Pedalling an indoor trainer turns a hub, and a belt takes the drive from there to a small flywheel pulley. We need the pulley on the hub. Distances across are from the hub flange's face, negative toward the frame.

1. Hub: 39.95 mm spigot on the frame side of a 72 mm flange; six M5 threads in the flange on a 61 mm circle.
2. Belt: seven J-section ribs, 16.4 mm wide, middle at -1.75 mm. Its cord runs 2.7 mm outside the rib tips. It wraps 281 degrees here, and the grooved small pulley guides it.
3. The cord runs at 15 mm radius on the small pulley, which must turn about eight times as fast.
4. Torque 40 N m; speed about 320 rpm.
5. Frame plate at -16 mm, cover at +10 mm.
6. The pulley is in the open: no finger may pass through it.
7. 10,000 a year.

Eight times 15 mm puts the cord near 121 mm radius, so the rim is 237 mm across: (118.5 + 2.7)/15 = 8.1.

40 N m is a belt pull of 330 N. With 281 degrees of wrap a plain rim can grip that, and the other pulley guides the belt, so I leave the grooves out. The rim is 20 mm wide, which gives the belt 1.5 mm to wander each way inside the edge chamfers.

At this size and volume, die-cast aluminium A380 suits. The shape is the same on both sides of its middle plane, with 3 degrees of draft. The rim is 3 mm thick at its edges. The web is closed, 3.5 mm thick, so there are no spokes to catch a finger. Two ring-shaped ribs on each face, 5 mm high, stiffen it.

After casting it is turned to run true, then painted. The bore, the web inside the inner ribs and the outside of the rim are masked: the bore has only 0.05 mm of play on the spigot, which paint would fill, and the screws and the belt need bare metal. The 40 mm bore centres it on the spigot and six 5.5 mm holes take the screws, each with about 220 N of the drive.

The model, in CadQuery:

```python
"""Large pulley.

Z runs along the axle, away from the frame. Z = 0 is the pulley's middle plane;
the hub flange's face is at Z = 1.75.
"""

from math import radians, tan
import cadquery as cq

CLEAR = {4: 4.5, 5: 5.5, 8: 9}
BREAK = 0.3
SPIGOT_D = 40
HUB_PCD = 61
HUB_HOLES = 6
WHEEL_D = 237
WHEEL_W = 20
RIM_T, WEB_T = 3, 3.5  # a closed web, which no finger can pass
RIB_T, RIB_H, RIB_RINGS, CAST_DRAFT = 3, 5, (80, 156), 3


def rib(d):
    """The section of a drafted rib ring, from its outer foot to its inner one."""
    r, foot, top = d / 2, RIB_T / 2, RIB_T / 2 - RIB_H * tan(radians(CAST_DRAFT))
    z = WEB_T / 2
    return [(r + foot, z), (r + top, z + RIB_H), (r - top, z + RIB_H), (r - foot, z)]


inside, lean = WHEEL_D / 2 - RIM_T, WHEEL_W / 2 * tan(radians(CAST_DRAFT))
half = (
    cq.Sketch()
    .polygon([
        (SPIGOT_D / 2, 0),
        (WHEEL_D / 2, 0),
        (WHEEL_D / 2, WHEEL_W / 2 - BREAK),
        (WHEEL_D / 2 - BREAK, WHEEL_W / 2),
        (inside, WHEEL_W / 2),
        (inside - lean + lean * WEB_T / WHEEL_W, WEB_T / 2),
        *rib(RIB_RINGS[1]),
        *rib(RIB_RINGS[0]),
        (SPIGOT_D / 2, WEB_T / 2),
        (SPIGOT_D / 2, 0),
    ])
    # the feet of the ribs and of the rim
    .vertices(cq.selectors.BoxSelector(
        (SPIGOT_D / 2 + 1, WEB_T / 2 - 0.1, -1), (inside, WEB_T / 2 + 0.1, 1)))
    .fillet(1)
    .reset()
)

wheel = (
    cq.Workplane("XZ")
    .placeSketch(half)
    .revolve(360, (0, 0, 0), (0, 1, 0))
    .mirror("XY", union=True)
    .copyWorkplane(cq.Workplane("XY", origin=(0, 0, WHEEL_W / 2)))
    .polarArray(HUB_PCD / 2, 0, 360, HUB_HOLES)
    .hole(CLEAR[5])
)

result = wheel
```
